We need the end piece for a flexible spout that rinses greasy parts. The spout is a metal gooseneck, 15 mm outside and 11 mm inside, ending in a male M14 x 1 thread 14 mm long.

The pump is small: it makes about 0.2 bar, and we expect some 10 L/min at the end. I want a solid jet of at least 3 m/s, without choking the pump. The user takes hold of this piece to aim the stream, often with oily gloves, and pushes it into corners of castings. The gooseneck has to hold its weight, so keep it small. It sees solvent and water-based cleaner all day. Output is 4,000 washers a year, with one each.

At 10 L/min the gooseneck's 11 mm bore gives only 1.8 m/s. An 8 mm bore raises that to 3.3 m/s, and costs about 0.05 bar in speed (half of 1,000 kg/m³ x 3.3²), which a 0.2 bar pump can spare. A straight length of about 22 mm steadies the jet.

The piece is round with a thread inside, so it is turned from brass C360, which cuts freely and stands both cleaners. It is chrome plated.

The thread is tapped 16 mm deep, 2 mm more than the spout's, so the end face seats on the gooseneck's shoulder. The drilling goes on to 19 mm for the tap to run out. An 18 mm body leaves 2 mm of wall round the thread. At 42 mm long it gives fingers a hold, and the last 18 mm taper to 11 mm to reach into corners.

CAD program (build123d, mm):

```python
"""Nozzle."""

from math import radians, tan
from build123d import *

NOZZLE_D, NOZZLE_TIP, NOZZLE_L, NOZZLE_CONE, NOZZLE_BORE = 18, 11, 42, 18, 8
NOZZLE_THREAD, NOZZLE_TAPPED, NOZZLE_DRILLED = 14, 16, 19  # M14 x 1


def turned(*points):
    """A round piece from its (radius, z) outline."""
    with BuildPart() as part:
        with BuildSketch(Plane.XZ):
            Polygon(*points, align=None)
        revolve(axis=Axis.Z)
    return part.part


r, thread, core, bore = NOZZLE_D / 2, NOZZLE_THREAD / 2, NOZZLE_THREAD / 2 - 0.5, NOZZLE_BORE / 2

result = turned((thread, 0), (r - 0.5, 0), (r, 0.5), (r, NOZZLE_L - NOZZLE_CONE), (NOZZLE_TIP / 2, NOZZLE_L), (bore, NOZZLE_L),
              (bore, NOZZLE_DRILLED + (core - bore) * tan(radians(20))), (core, NOZZLE_DRILLED), (core, NOZZLE_TAPPED), (thread, NOZZLE_TAPPED))
```
